Three joints of a worn robotic arm each need a fixed abutment that ends their rotation. It stands on the motor's case, and a groove in the rotating plate opposite runs over it.

- Datum: the case's front face, at a tapped M4 hole, 6 mm deep, 38 mm from the joint's axis. The hole sits in a flat pad 10 mm across.
- The rotating plate starts 2.5 mm above the datum. Its groove is 13 mm wide with round ends, and its floor is 5.5 mm above the datum.
- The plate passes over the whole abutment, so nothing may touch the groove's floor.
- The joint's 25 N m peak presses sideways with 658 N, at either end of travel.
- Indoors, dry; replaceable with a hex key.
- 15 a year.

The groove sets the envelope: a round post 12 mm across has 1 mm of play in it, and a height of 5 mm clears the floor by 0.5 mm. That leaves 2.5 mm of post inside the groove, less a 0.3 mm chamfer. The contact pressure is 658 / (12 × 2.2) = 25 MPa on the projected area.

An M4 button-head screw has to hold the post without standing above it. Its head is 7.6 mm across and 2.2 mm high, so an 8 mm well, 2.5 mm deep, hides it and leaves a 2 mm wall. Under the head remain 2.5 mm of steel with a 4.1 mm bore. The fillet under the head is up to 4.7 mm across, 0.3 mm a side more than the bore, and on a sharp edge the head wouldn't seat flat. So the bore has a 90° countersink 4.8 mm across, 0.35 mm deep. An M4 × 8 screw then reaches 5.5 mm into the 6 mm hole.

The side force acts about 3.6 mm up and tips the post over the pad's 5 mm radius, which adds some 470 N to the screw. Free-cutting steel suits such a small turned piece: outside, both bores and the countersink come from one chucking. Zinc plating keeps off rust.

The part in build123d (millimetres):

```python
"""Stop post."""

from build123d import *

STUD_D, STUD_H, STUD_FLOOR, STUD_BORE, STUD_WELL = 12, 5, 2.5, 4.1, 8
STUD_SINK = 4.8  # clears the fillet under the screw's head
PIN_EDGE = 0.3
ON_FLOOR = (Align.CENTER, Align.CENTER, Align.MIN)
HANGING = (Align.CENTER, Align.CENTER, Align.MAX)


def bore(places, d, depth):
    """Flat-bottomed holes, down the z of each place."""
    with Locations(*places):
        Cylinder(d / 2, depth, align=HANGING, mode=Mode.SUBTRACT)


with BuildPart() as post:
    Cylinder(STUD_D / 2, STUD_H, align=ON_FLOOR)
    chamfer(post.edges().group_by(Axis.Z)[-1], PIN_EDGE)
    bore([Pos(0, 0, STUD_H)], STUD_BORE, STUD_H)
    bore([Pos(0, 0, STUD_H)], STUD_WELL, STUD_H - STUD_FLOOR)
    # a 90 degree countersink in the well's floor
    with Locations((0, 0, STUD_FLOOR)):
        Cone(STUD_BORE / 2, STUD_SINK / 2, (STUD_SINK - STUD_BORE) / 2, align=HANGING, mode=Mode.SUBTRACT)

result = post.part
```
